An upright freezer needs a thermal break down each side of its door opening, between the steel shell at up to 32 °C and the steel liner at down to -86 °C.

- Datums: shell's inside face (sideways) and door sealing plane (depth).
- Liner: 1 mm wall, 108 to 109 mm from the shell, front edge 3 mm deep.
- Two door gaskets seal on the front, on bands 7 to 53 and 55 to 101 mm from the shell. Each presses about 0.1 N/mm (estimate) and needs a flat face.
- A warm 6 mm copper tube lies against the back, centred 30 mm from the shell. On the left side a 20 × 5 mm magnet also sits there, centred at 15 mm.
- Top and bottom lengths meet it at right angles. The shell is 1,518 mm high inside, the chamber 1,300 mm.
- Shell flanges begin 23 mm deep at the corners.
- Foam is poured behind. Water and 70% ethanol reach the front.
- 3,000 a year.

Polycarbonate conducts about 0.2 W/m K and stays tough at -86 °C. Over the mean length of 1.41 m, the 3 mm face leaks 0.2 × 1.41 × 0.003 / 0.109 × 118 = 0.9 W. A 1 mm stainless strip in its place would leak 23 W.

The section is constant, so it is extruded with 3 mm walls throughout. Its face is 109 mm wide and unbroken, which gives both gaskets a flat seat. Two legs run back from it, one against the shell and one against the outside of the liner, and give the adhesive a broad face on each. The inner leg stops 1 mm short of the face's edge; the liner's front edge fits into that step and ends flush.

The legs reach 22 mm deep, 1 mm short of the shell's flanges. Between them the back is open for the warm tube and the magnet.

Both ends are mitred at 45 degrees, from 1,518 mm outside to 1,300 mm inside, and hot-plate welded to the next lengths. Resistance to ethanol is still to be tested.

The part in FreeCAD (millimetres):

```python
"""Frame stile."""

import FreeCAD as App
import Part
from FreeCAD import Vector

WIDTH = 826
BODY_H = 1520
SKIN = 1
HW, HH = WIDTH / 2, BODY_H / 2
IW = HW - SKIN
IH = HH - SKIN
CW = 303
FRAME_T = 3
FRAME_LEG = 22


def frame_section(z):
    """The thermal break between shell and liner."""
    face = IW - CW
    leg = face - SKIN - FRAME_T
    points = [
        (0, 0),
        (face, 0),
        (face, FRAME_T),
        (leg + FRAME_T, FRAME_T),
        (leg + FRAME_T, FRAME_LEG),
        (leg, FRAME_LEG),
        (leg, FRAME_T),
        (FRAME_T, FRAME_T),
        (FRAME_T, FRAME_LEG),
        (0, FRAME_LEG),
        (0, 0),
    ]
    return Part.Face(Part.makePolygon([Vector(x, y, z) for x, y in points]))


length = 2 * IH

# Bar with some excess at both ends for the mitres
bar_end = length / 2 + FRAME_LEG
bar = frame_section(-bar_end).extrude(Vector(0, 0, 2 * bar_end))

# The 45 degree mitre planes meet at x = length / 2
mitre = Part.Face(Part.makePolygon([
    Vector(-FRAME_T, -FRAME_T, -length / 2 - FRAME_T),
    Vector(length / 2, -FRAME_T, 0),
    Vector(-FRAME_T, -FRAME_T, length / 2 + FRAME_T),
    Vector(-FRAME_T, -FRAME_T, -length / 2 - FRAME_T),
])).extrude(Vector(0, FRAME_LEG + 2 * FRAME_T, 0))

result = bar.common(mitre)
Part.show(result)
```
